Three of these soft wipers sit on the brush roller of a vacuum robot and flick dust off hard floors, so 300,000 are needed a year. Take x outward from the roller's axis and y across; the roller turns toward −y at 1,300 rpm. Each wiper slides endwise into a slot 256 mm long, 4.2 mm wide at x 8.6 and 2.2 mm wide at x 11.9, in a core of 12 mm radius. The floor lies 18.5 mm from the axis and the roller's housing 20.5 mm. Nine fixed obstacles, up to 2.6 mm wide, reach in to 13 mm from the axis. They stand at the middle of the length and every 26 mm to both sides. The wiper meets grit, hair and carpet.

The wiper has to bend at every turn and still hold in its slot, so it is one piece of thermoplastic elastomer. Its dovetail root fills the slot. The blade thins from 2.2 mm at the core to about 1 mm at the tip, so the bending spreads over its height and is sharpest about half way out, where it is 1.4 mm thick, not at the core.

The tip reaches 19 mm from the axis, 0.5 mm more than the floor's distance: enough to wipe, with 1.5 mm left to the housing. It leans toward +y and so trails the rotation, and folds back on the floor instead of digging in.

Nine notches, 4.2 mm wide and cut down to the core's surface, pass the obstacles with at least 0.8 mm on each side.

The notches decide the process. An extruded strip would need nine cuts afterwards, while an injection mould forms them in the same shot. The wiper is moulded flat, with the parting along the middle of the blade.

The model, in build123d:

```python
"""Roller vane."""

import math
from build123d import *

ROLLER_Z = 18.5
CORE_HALF = 128
BRISTLE_R = ROLLER_Z + 1
VANE_R = ROLLER_Z + 0.5
BRUSH_PITCH = 26
BRUSH_GAP = 4.2
BRUSH_GAPS = [BRUSH_PITCH * k for k in range(-4, 5)]


def hull(*circles):
    """Counter-clockwise round circles (x, y, r), with tangents between them; r < 0 is a hollow corner."""

    def wire(inset=0, z=0):
        ring = [(Vector(x, y, z), r - inset) for x, y, r in circles]
        normals = []
        for (a, ra), (b, rb) in zip(ring, ring[1:] + ring[:1]):
            normals.append(math.atan2((b - a).Y, (b - a).X) - math.acos((ra - rb) / (b - a).length))
        spoke = lambda t: Vector(math.cos(t), math.sin(t))
        edges = []
        for k, (centre, r) in enumerate(ring):
            start, end = normals[k - 1], normals[k]
            sweep = (end - start) % math.tau if r > 0 else -((start - end) % math.tau)
            if abs(r) > 1e-6:
                edges.append(Edge.make_three_point_arc(*(centre + spoke(start + sweep * f) * r for f in (0, 0.5, 1))))
            after, r_after = ring[(k + 1) % len(ring)]
            edges.append(Edge.make_line(centre + spoke(end) * r, after + spoke(end) * r_after))
        return Wire(edges)

    return wire


def polygon(*points):
    """Through corners (x, y) or (x, y, radius)."""
    area = sum(a[0] * b[1] - b[0] * a[1] for a, b in zip(points, points[1:] + points[:1]))
    points = points if area > 0 else points[::-1]

    def wire(inset=0, z=0):
        circles = []
        for before, here, after in zip(points[-1:] + points[:-1], points, points[1:] + points[:1]):
            u, v = (Vector(here[:2]) - Vector(before[:2])).normalized(), (Vector(after[:2]) - Vector(here[:2])).normalized()
            turn = math.copysign(1, u.cross(v).Z)
            r = turn * max(here[2] - turn * inset, 0.2) if len(here) > 2 else 0
            centre = Vector(here[:2]) + Vector(-u.Y - v.Y, u.X + v.X) * ((inset + r) / (1 + u.dot(v)))
            circles.append((centre.X, centre.Y, r))
        return hull(*circles)(0, z)

    return wire


def rect(x0, x1, y0, y1, *r):
    return polygon((x0, y0, *r), (x1, y0, *r), (x1, y1, *r), (x0, y1, *r))


def prism(outline, z0, z1, inset=0):
    return Solid.extrude(Face(outline(inset, z0)), (0, 0, z1 - z0))


def block(x0, x1, y0, y1, z0, z1):
    return prism(rect(x0, x1, y0, y1), z0, z1)


def cut(*tools):
    add(list(tools), mode=Mode.SUBTRACT)


CORE_R = 12
STRIP_FOOT = 8.6


def vane_section():
    return [(STRIP_FOOT, -2.1), (CORE_R - 0.1, -1.1), (15.5, -0.2), (VANE_R - 0.1, 1.8), (VANE_R - 0.6, 2.7), (15.2, 1.2), (CORE_R - 0.1, 1.1), (STRIP_FOOT, 2.1)]


def brush_gaps():
    return [block(CORE_R, BRISTLE_R + 1, -4, 4, z - BRUSH_GAP / 2, z + BRUSH_GAP / 2) for z in BRUSH_GAPS]


with BuildPart() as vane:
    add(prism(polygon(*vane_section()), -CORE_HALF, CORE_HALF))
    cut(*brush_gaps())

result = vane.part
```
